In a steering servo's train, this compound gear takes the drive from a small pinion and passes it to the output wheel. It carries the highest tooth load in the servo. Heights are from its underside.

- Turns freely on a fixed steel pin of 1.5 mm.
- Driven by a 10-tooth pinion, module 0.4, 25°, shifted out 0.25 module, 9.0 mm away, height 5.2 to 8.85 mm. Ratio 3.5:1.
- Drives a 32-tooth wheel, module 0.5, 25°, shifted in 0.25 module, 10.5 mm away, height 0 to 5.2 mm. Ratio 3.2:1.
- The output shaft, radius 3.03 mm, stands on that wheel's axis and must be cleared.
- It rests on a hub below. Above, a fixed boss 3.8 mm across, which holds the pin, ends at 7.6 mm.
- Torque 0.15 N·m at stall; about 170 rpm.
- Greased, in damp air. Quantity: 100,000 a year.

At stall the pinion's teeth carry 0.15 / 0.0025 = 60 N, so strength at their roots decides the material: nylon with 30% glass, injection moulded in one piece with the wheel.

The ratios give 10 teeth below and 35 above. The pinion is 5.7 mm long, so it covers the output wheel's full 5.2 mm and lifts the upper wheel 0.5 mm clear of it. The upper wheel is 2.8 mm wide and 14.6 mm across its tips. Its radius of 7.3 mm passes the output shaft with about 0.2 mm to spare.

The pin's boss reaches down to 7.6 mm while the wheel's top is at 8.5 mm. A dish 1 mm deep in the wheel makes room for the boss, which supports the pin close to the load. The mould's gates sit on the dish's floor, where their stubs touch nothing. The 1.53 mm bore gives 0.03 mm of play.

The part in build123d (millimetres):

```python
"""Third gear."""

from math import acos, cos, degrees, pi, radians, sin, tan
from build123d import *

CORE_DRAFT = 0.6  # degrees, for drafted holes; this gear's bore is straight
CORE_LEAN = tan(radians(CORE_DRAFT))
LEAD_IN = 0.3
DECK = 20.2
USUAL, STOUT = (20, 1.25, 0.65), (25, 1.2, 0.75)
SHIFT, ROOT_R = 0.25, 0.38  # in modules: pinions are shifted out and wheels in
BACKLASH = 0.13  # of each mesh, in modules; it leaves the nylon teeth room to swell
STAGES = [(10, 53, 0.3, 1.2, USUAL), (12, 48, 0.3, 1.6, USUAL), (10, 35, 0.4, 2.8, STOUT), (10, 32, 0.5, 5.2, STOUT)]
FACES = [stage[3] for stage in STAGES]
TIPS = [module * (wheel / 2 + form[2]) for _, wheel, module, _, form in STAGES]
TIP_ROOM = 0.35
FACE_GAP = 0.5
GEAR_1_Z = DECK + TIP_ROOM
GEAR_2_Z = GEAR_1_Z + FACES[0] + FACE_GAP
GEAR_3_Z = OUTPUT_Z = GEAR_2_Z + FACES[1] + FACE_GAP
TRAIN_TOP = OUTPUT_Z + FACES[3] + FACE_GAP + FACES[2]
DISH_FLOOR = TRAIN_TOP - 1
RUN_PLAY = 0.03
PIN_D = 1.5
PIN_LEAD_IN = 0.2
GEAR_BORE_D = PIN_D + RUN_PLAY


def level(z):
    return Plane.XY.offset(z)


def turned(points, x=0, y=0, rounds=()):
    """A body of revolution about an upright axis at x, y, from (radius, height) points; rounds are (point, radius of its fillet)."""
    with BuildPart() as body:
        with BuildSketch(Plane.XZ):
            Polygon(*points, align=None)
            for corner, radius in rounds:
                fillet(vertices().sort_by_distance(corner)[0], radius)
        revolve(axis=Axis.Z)
    return Pos(x, y) * body.part


def bore(d, mouth, end, x=0, y=0, lead_in=LEAD_IN, drafted=False):
    """The room of a hole from its chamfered mouth to its end; a drafted one is d across halfway down."""
    inward = lead_in if end > mouth else -lead_in
    flare = abs(end - mouth) * CORE_LEAN / 2 if drafted else 0
    return turned([(0, mouth), (d / 2 + flare + lead_in, mouth), (d / 2 + flare, mouth + inward), (d / 2 - flare, end), (0, end)], x, y)


def polar(radius, angle):
    return radius * cos(radians(angle)), radius * sin(radians(angle))


def toothed(teeth, module, pressure_angle, shift, addendum, z, phase=0):
    """The outline of an involute spur gear with rounded roots, and a tooth at the angle phase."""
    angle, pitch = radians(pressure_angle), module * teeth / 2
    base, tip, root = pitch * cos(angle), pitch + module * addendum, pitch - module * (1.25 - shift)

    def flank(radius, side):
        roll = acos(min(base / radius, 1))
        half = (pi / 2 + 2 * shift * tan(angle) - BACKLASH / 2) / teeth + tan(angle) - angle - tan(roll) + roll
        return polar(radius, side * degrees(half))

    start = base if base - root > module * ROOT_R else root - module / 20
    knee = start + (tip - start) / 3
    with BuildSketch(mode=Mode.PRIVATE) as tooth:
        with BuildLine():
            for side in (1, -1):
                for low, high in ((start, knee), (knee, tip)):
                    ThreePointArc(flank(low, side), flank(0.6 * low + 0.4 * high, side), flank(high, side))
                Line((0, 0), flank(start, side))
            ThreePointArc(flank(tip, 1), (tip, 0), flank(tip, -1))
        make_face()
    with BuildSketch(level(z)) as gear:
        Circle(root)
        with PolarLocations(0, teeth, start_angle=phase):
            add(tooth.sketch)
        fillet([v for v in vertices() if Vector(v).length < root + 0.001], module * ROOT_R)
    return gear.sketch


def wheel_of(stage, z):
    """A tooth faces +X, where the driving pinion stands."""
    _, teeth, module, _, (angle, _, addendum) = STAGES[stage]
    return toothed(teeth, module, angle, -SHIFT, addendum, z)


def pinion_of(stage, z):
    """A gap faces -X, where a tooth of the output wheel enters."""
    teeth, _, module, _, (angle, addendum, _) = STAGES[stage]
    return toothed(teeth, module, angle, SHIFT, addendum, z, 180 + 180 / teeth)


# A wheel over its pinion; its dish holds the gates' stubs and lets the pin's fixed boss come close to the load
height = TRAIN_TOP - GEAR_3_Z
under, floor, rim_r = height - FACES[2], DISH_FLOOR - GEAR_3_Z, TIPS[2] - 2.2
with BuildPart() as gear:
    extrude(pinion_of(3, 0), amount=under)
    extrude(wheel_of(2, under), amount=FACES[2])
    add(turned([(0, height), (rim_r, height), (rim_r - 0.3, floor), (0, floor)]), mode=Mode.SUBTRACT)
    add(bore(GEAR_BORE_D, 0, floor, lead_in=PIN_LEAD_IN), mode=Mode.SUBTRACT)

result = gear.part
```
